Please design the joint piece between a gas probe's stem and the neck of its instrument head. All heights are from the face on which the neck rests.

- **Stem:** 316L tube, 18 mm outside, 14 mm inside; it ends 4 mm above the face.
- **Neck socket:** 26 mm bore up to 16.5 mm, tapering to 24 mm at 19.5 mm; 31 mm deep. Its mouth is flared to 27.2 mm.
- **Screws:** four M4, radial, at 11.5 mm height, their tips 7 mm from the axis. The neck must fit in steps of 90°.
- **Leads:** four, in a bundle 2 mm across, up the middle.

Rain must not reach the leads. If the probe leaks, 25 bar acts inside and lifts the neck with 1.13 kN. We build 3,000 heads a year.

The piece is welded to the stem, so it is 316L too, turned from bar. An 18.2 mm socket takes the last 14 mm of stem. Outside it, a cone widens from 23 to 29 mm and forms the shoulder that carries the neck.

Above the shoulder, a 25.9 mm plug guides the neck and holds four equally spaced M4 holes. A leak would load each screw with 283 N, about 36 MPa in shear. The holes are blind: the thread ends 7.1 mm deep, 3.4 mm short of the 5 mm lead bore, which leaves room for the drill's point. Water that follows a screw stops there.

The top of the plug steps down to 23.8 mm. Its groove, 20 mm across and 3.4 mm wide, takes a 20 x 2.5 O-ring, squeezed 20% in the 24 mm bore. The ring is 25 mm across when free, so it passes the screw holes in the 26 mm bore without touching them.

The model, in FreeCAD:

```python
"""Stem collar."""

import FreeCAD as App
import Part
from FreeCAD import Vector

STEM_D = 18
STEM_L = 400
TIP_L, TIP_Z = 54, 72
STEM_Z = TIP_Z + TIP_L
COLLAR_Z, CONE_L, PLUG_D, PLUG_L = 512, 10, 26, 30
PLUG_STEP, PLUG_SEAL_D, PLUG_RING_Z, PLUG_RING = 16, 24, 24, (20, 2.5)  # stepped, so that the O-ring passes the screw holes free
ADAPTER_Z = COLLAR_Z + CONE_L
SCREW_Z = 11.5


def section(outside, inside):
    """Half section between two outlines that run the same way."""
    points = [Vector(d / 2, 0, z) for d, z in outside + inside[::-1]]
    return Part.Face(Part.makePolygon(points + points[:1]))


PLUG_FIT, PLUG_SEAL_FIT, RING_GROOVE = PLUG_D - 0.1, PLUG_SEAL_D - 0.2, (PLUG_RING_Z + 1.7, PLUG_RING_Z - 1.7)
COLLAR_CONE = [(23, -CONE_L), (29, 0)]
COLLAR_PLUG = [(PLUG_SEAL_FIT - 1, PLUG_L), (PLUG_SEAL_FIT, PLUG_L - 1.5), (PLUG_SEAL_FIT, RING_GROOVE[0]), *((PLUG_RING[0], z) for z in RING_GROOVE),
               (PLUG_SEAL_FIT, RING_GROOVE[1]), (PLUG_SEAL_FIT, PLUG_STEP + 1), (PLUG_FIT, PLUG_STEP), (PLUG_FIT, 0)]
STEM_END, COLLAR_BORE, COLLAR_TAP = STEM_Z + STEM_L - ADAPTER_Z, 5, 7.1
COLLAR_SOCKET = [(STEM_D + 0.2, -CONE_L), (STEM_D + 0.2, STEM_END), (COLLAR_BORE, STEM_END)]

profile = section(COLLAR_CONE + COLLAR_PLUG[::-1], COLLAR_SOCKET + [(COLLAR_BORE, PLUG_L)])
collar = profile.revolve(Vector(0, 0, 0), Vector(0, 0, 1), 360)
hole = Part.makeCylinder(2, COLLAR_TAP, Vector(PLUG_D / 2, 0, SCREW_Z), Vector(-1, 0, 0))  # M4, blind so that no rain gets past the O-ring
collar = collar.cut([hole.rotated(Vector(0, 0, 0), Vector(0, 0, 1), angle) for angle in (0, 90, 180, 270)])

result = collar
Part.show(result)
```
